A motor-turned spool meters the oil of a prosthetic knee at up to 210 bar, and it needs a hard, removable sleeve inside an aluminium body. From the floor of the body's bore, the diameter is 9 mm up to 5.5, 9.5 up to 18.3, 10 up to 28.5 and 10.5 beyond; the motor's nose closes it at 40 mm. Oil enters from the side at 7.5 mm and leaves at 20.3 mm. The spool is 5.99 mm in diameter from 0.3 to 27.3 mm, ends in a 45 degree cone, and continues as a 4 mm stem with a 1 mm O-ring. It turns 120 degrees between stops on a 1.5 mm pin at 1.55 mm height. A 2 mm pin crosses the body at 33.5 mm, 4.2 mm off the axis. Every leg has one, so 1,200 a year.

The spool has 0.01 mm of play, so its bore must keep size and not wear. The sleeve is turned from stainless 420, its holes and slot are cut soft, and it is then hardened and ground.

Its outside follows the body's three steps with 0.03 mm of play. Three O-rings, each in a groove 0.8 mm deep, part inlet, outlet and ends. Because the bore widens above each ring, none is pushed across a port edge on the way in.

Ring grooves 3 mm wide lie at the two ports. From each, 2 mm holes enter on opposite sides, so the oil presses the spool to neither side. The thinnest wall, under the lowest seal, is 0.7 mm.

The 6 mm bore ends in a cone that takes the spool's thrust and leads the stem's O-ring into the 4 mm bore. The body's cross pin is driven in after the sleeve, through a 2.5 mm slot that is closed above and below, and stops rotation. So the sleeve needs no glue, and can be drawn out once the motor is off and the pin is punched out.

The part in OpenSCAD (millimetres):

```openscad
// Valve sleeve.

$fn = 96;

RUN = 0.03;
FINE_GROOVE = [1.4, 0.8];
BODY_TOP = 66;
VALVE_X = 22.5;
VALVE_PORT = 29;
HIGH_PORT = 41.8;
// the spool's sleeve: the motor's nose holds it down, and a pin keeps it from turning
LINER_Z = 21.5;
LINER_GROOVE = [7.6, 3];
LINER_PORT = 2;
LINER_PIN = [2, 12];
LINER_PIN_AT = [18.3, 55];
LINER_SLOT = 2.5;
LINER_BORES = [9, 9.5, 10];
LINER_SEALS = [25.3, 35.5, 46];
SPOOL_D = 6;
SPOOL_Z = 21.8;
SPOOL_LAND = 27;
SPOOL_STEM = 4;
HOME_PIN = [1.5, 3];
HOME_H = 2.5;
NOSE_L = 4.5;
CHAMFER = 0.3;
eps = 0.5;

LINER_L = BODY_TOP - NOSE_L - LINER_Z;
LINER_BORE = SPOOL_Z + SPOOL_LAND + 0.05 - LINER_Z;
LINER_FLAT = LINER_PIN_AT[0] + LINER_PIN[0] / 2 + RUN - VALVE_X;

low = LINER_BORES[0] - RUN;
middle = LINER_BORES[1] - RUN;
high = LINER_BORES[2] - RUN;

// The steps up to and through a groove: (diameter, z where it ends) for each step.
function groove(d, root, z, width) = [[d, z - width / 2], [root, z + width / 2]];

// The steps up to and through the O-ring's groove of seal i.
function seal(i) = groove(LINER_BORES[i] - RUN, LINER_BORES[i] - 2 * FINE_GROOVE[1],
                          LINER_SEALS[i] - LINER_Z, FINE_GROOVE[0]);

// The steps up to and through the groove around a port.
function port(d, z) = groove(d, LINER_GROOVE[0], z - LINER_Z, LINER_GROOVE[1]);

// Half of the sleeve, with its bore.
module profile() {
    steps = concat(seal(0), port(low, VALVE_PORT),
                   seal(1), port(middle, HIGH_PORT),
                   seal(2), [[high, LINER_L - CHAMFER]]);
    outside = [for (i = [0 : len(steps) - 1])
        each [[steps[i][0] / 2, i == 0 ? CHAMFER : steps[i - 1][1]],
              [steps[i][0] / 2, steps[i][1]]]];
    polygon(concat(
        [[SPOOL_D / 2, 0], [low / 2 - CHAMFER, 0]],
        outside,
        [[high / 2 - CHAMFER, LINER_L],
         [SPOOL_STEM / 2, LINER_L],
         // its cone leads the stem's O-ring in, and takes the spool's thrust
         [SPOOL_STEM / 2, LINER_BORE + (SPOOL_D - SPOOL_STEM) / 2],
         [SPOOL_D / 2, LINER_BORE]]
    ));
}

difference() {
    rotate_extrude() profile();

    // slot for the pin
    translate([LINER_FLAT - high, -high / 2, LINER_PIN_AT[1] - LINER_Z - LINER_SLOT / 2])
        cube([high, high, LINER_SLOT]);

    // ports, through both walls
    for (z = [VALVE_PORT, HIGH_PORT])
        translate([0, 0, z - LINER_Z])
            rotate([90, 0, 0])
                cylinder(d = LINER_PORT, h = LINER_BORES[0] + 2 * eps, center = true);

    // hole for the home pin, through one wall
    translate([LINER_BORES[0] / 2 + eps, 0, SPOOL_Z + HOME_H / 2 - LINER_Z])
        rotate([0, -90, 0])
            cylinder(d = HOME_PIN[0] + 0.05, h = HOME_PIN[1] + eps);
}
```
